- A folding drone's arm must stay put on the road. This part holds the folded tube beside the frame.
- Datum: centre of four M5 screws on the frame rail's upright outer face; x outward, y along the rail, z up. Screws at y ±15, z ±21 mm.
- The same screws clamp the rail to a tenon inside it, so they must not slacken.
- Tube: 50 mm across, centre at x 110.7, z 114.9 mm, crossing at 14 degrees to the rail. It swings in from outside, along a line that rises outward at 15 degrees.
- Two rubber pads, each 8 mm wide along the rail and 3 to 7 mm thick, line the seat above and below the tube and grip it. Their backs are a half round of R30, centred 4.1 mm outward of the tube along that line.
- Load: 66 N at rest, 200 N on rough roads.
- Rain and sun.
- 1,200 a year. Two of the four are used upside down.

The tube sits well out from the rail and above it, so this is a light bracket with a fork at its end. At 1,200 a year it is moulded in PA6-GF30, which gives ribs and fork in one shot.

The body is 18 mm thick over a 2.5 mm web in its middle plane. A rim of about 2.4 mm and 2.2 mm ribs stand on both faces, so the mould opens to either side with 1 degree of draft. Bay corners are R1.5 and rib roots R1.25, to keep stress and sink marks down.

The R30 fork opens outward at 15 degrees, the way the tube arrives.

The foot is 42 x 62 mm and up to 4.5 mm thick. A hollow 2 mm deep in its back, made by a slide, thins the joint where web and rib meet the foot. The 8.2 mm holes take steel sleeves, so the screws tighten on steel and not on nylon that creeps. The screws lie symmetrically about the datum, so the part also works upside down. It is symmetrical through its thickness, so it serves both sides of the frame, where the tubes slant opposite ways.

CAD program (build123d, mm):

```python
"""Arm clip. Stands on the rail's outer face, with its origin at the brief's datum. Here x points outward, y up, and z along the rail, through the clip's thickness."""

from functools import cache
from math import atan2, degrees
from build123d import *

ARM_Z = 510
FOLD, ROLL = 138, 20  # the fold pins are rolled about the tube: front arms swing back and up, rear arms forward and down
ARMS = {"FL": (-45, ROLL, 1, 1, -1), "RL": (45, 180 + ROLL, -1, 1, 1), "RR": (135, -ROLL, 1, -1, 1), "FR": (225, 180 - ROLL, -1, -1, -1)}
RAIL_X = 191
RAIL_W = 25.4
RAIL_OUT = RAIL_X + RAIL_W / 2
CLIP_Y = 132
CLIP_HOLES = (15, 21)
SPLIT_R = 400
PIN_AT = (-10, 43)
CLIP_T = 18
FORK_R = 30
FORK_SHIFT = 4.1
FORK_TIPS = (24, 17)
UP = (0, 0, 1)
EAST = (1, 0, 0)
BOTH = (1, -1)
UNDER = (Align.CENTER, Align.CENTER, Align.MAX)


def at(point, out=UP):
    """A hole's mouth or a screw's seat; z points out of the work."""
    return Location(Plane(tuple(point), z_dir=tuple(out)))


def drill(mouths, d, depth):
    with Locations(*mouths):
        Cylinder(d / 2, depth, align=UNDER, mode=Mode.SUBTRACT)


def panel(u, v, r=0, mode=Mode.ADD):
    with Locations((sum(u) / 2, sum(v) / 2)):
        size = abs(u[1] - u[0]), abs(v[1] - v[0])
        RectangleRounded(*size, r, mode=mode) if r else Rectangle(*size, mode=mode)


def outline(points, mode=Mode.ADD):
    turn = sum(a[0] * b[1] - a[1] * b[0] for a, b in zip(points, [*points[1:], points[0]]))
    Polygon(*(points if turn > 0 else points[::-1]), align=None, mode=mode)


def round_off(sketch, corners, r):
    """Fillets the sketch's corners that lie nearest to these points."""
    fillet([sketch.vertices().sort_by_distance((*c, 0))[0] for c in corners], r)


def corners(sketch):
    """The sketch's vertices at which its outline kinks."""
    def kinks(vertex):
        a, b = (e.tangent_at(end) for e in sketch.edges() for end in (0, 1) if (e @ end - Vector(vertex)).length < 0.001)
        return a.cross(b).length > 0.01

    return sketch.vertices().filter_by(kinks)


def both_sides(half):
    return [*half, *((-x, y) for x, y in half[::-1])]


def spot(place, x=0, y=0, z=0):
    return (place * Pos(x, y, z)).position


def way(place, x=0, y=0, z=0):
    return (spot(place, x, y, z) - place.position).normalized()


ARM = {n: Pos(0, 0, ARM_Z) * Rot(0, 0, a[0]) for n, a in ARMS.items()}
HINGE = {n: ARM[n] * Pos(SPLIT_R, 0, 0) * Rot(a[1], 0, 0) for n, a in ARMS.items()}


def fork_centre():
    """Where a folded tube crosses its clip, and the slope on which it swings in."""
    folded = HINGE["FL"] * Pos(*PIN_AT) * Rot(0, 0, FOLD) * Pos(-PIN_AT[0], -PIN_AT[1])
    start, along, swing = folded.position, way(folded, x=1), way(folded, y=-1)
    crossing = start + along * ((CLIP_Y - start.Y) / along.Y)
    return (round(crossing.X - RAIL_OUT, 1), round(crossing.Z - ARM_Z, 1)), round(degrees(atan2(swing.Z, swing.X)))


FORK_AT, FORK_SLOPE = fork_centre()
FORK = Pos(*FORK_AT) * Rot(0, 0, FORK_SLOPE)
CLIP_SCREWS = [(a * CLIP_HOLES[0], b * CLIP_HOLES[1]) for a in BOTH for b in BOTH]


def fork_mouth(centre, r, lips, mode=Mode.SUBTRACT):
    """Room for the tube, which crosses it at a slant: a half round, and the way in."""
    with Locations(centre):
        Circle(r, mode=mode)
        Rectangle(60, 2 * lips, align=(Align.MIN, Align.CENTER), mode=mode)


CLIP_FOOT = (4.5, 21, 31)  # thickness, half width, half height
CLIP_WEB, CLIP_BAY_R, CLIP_ROOT_R = 2.5, 1.5, 1.25  # web, corners of the bays, and roots of rim and ribs on web and foot
CLIP_HOLLOW = (44, 9, 2)  # length, width and depth
CLIP_HOLE = 8.2


@cache
def clip_side():
    x, z = FORK_AT
    with BuildSketch() as side:
        outline([(2, -24), (x - 14, z - 37), (x + FORK_TIPS[0], z - 37), (x + FORK_TIPS[0], z), (x + FORK_TIPS[1], z), (x + FORK_TIPS[1], z + 44), (x - 18, z + 44), (2, CLIP_FOOT[2] - 4)])
        round_off(side, [(x - 14, z - 37), (x - 18, z + 44)], 14)
        fork_mouth(FORK * Pos(FORK_SHIFT, 0), FORK_R, FORK_R)
    return side.sketch


@cache
def clip_pockets():
    """The bays between the rim and the lattice of ribs, on each face."""
    slope = degrees(atan2(FORK_AT[1], FORK_AT[0] - 12))
    with BuildSketch() as bays:
        add(clip_side())
        offset(amount=-2.4, kind=Kind.INTERSECTION)
        panel((0, CLIP_FOOT[0] + 0.3), (-50, 50), mode=Mode.SUBTRACT)
        with Locations(Pos(0, -3) * Rot(0, 0, slope)):
            Rectangle(400, 2.2, mode=Mode.SUBTRACT)
        with Locations(*[(22 + 18 * k, 0) for k in range(4)]):
            Rectangle(2.2, 400, mode=Mode.SUBTRACT)
        fillet(corners(bays), CLIP_BAY_R)
    return bays.sketch.faces()


def clip_hollow():
    """Cores the foot out from its back, where web and rib stand on it."""
    with BuildPart() as hollow:
        with BuildSketch(Plane.YZ):
            SlotOverall(*CLIP_HOLLOW[:2])
        extrude(amount=CLIP_HOLLOW[2], taper=10)
        fillet(hollow.faces().sort_by(Axis.X)[-1].edges(), CLIP_ROOT_R)
    return hollow.part


t, half, high = CLIP_FOOT
with BuildPart() as clip:
    extrude(clip_side(), CLIP_T / 2, both=True, taper=1)
    with BuildSketch(Plane.XZ):
        outline([(0, -half), (t - 0.3, -half), (t, 0), (t - 0.3, half), (0, half)])
    extrude(amount=high, both=True)
    with BuildSketch(Plane.YZ):
        panel((-60, 60), (-half, half))
        outline(both_sides([(high - 0.4, -half), (high, 0), (high - 0.4, half)]), Mode.SUBTRACT)
    extrude(amount=t, mode=Mode.SUBTRACT)
    flanks = clip.faces().filter_by(Plane.XY).sort_by(SortBy.AREA)[-2:]
    fillet([flank.edges().sort_by(Axis.X)[0] for flank in flanks], CLIP_ROOT_R)
    mouth = CLIP_T / 2 + CLIP_ROOT_R
    for s in BOTH:
        extrude([Pos(0, 0, s * mouth) * bay for bay in clip_pockets()], mouth - CLIP_WEB / 2, dir=(0, 0, -s), taper=1, mode=Mode.SUBTRACT)
    floors = clip.faces().filter_by(Plane.XY).filter_by_position(Axis.Z, -CLIP_WEB, CLIP_WEB)
    fillet(floors.edges(), CLIP_ROOT_R)
    add(clip_hollow(), mode=Mode.SUBTRACT)
    drill([at((t, z, y), EAST) for y, z in CLIP_SCREWS], CLIP_HOLE, t)

result = clip.part
```
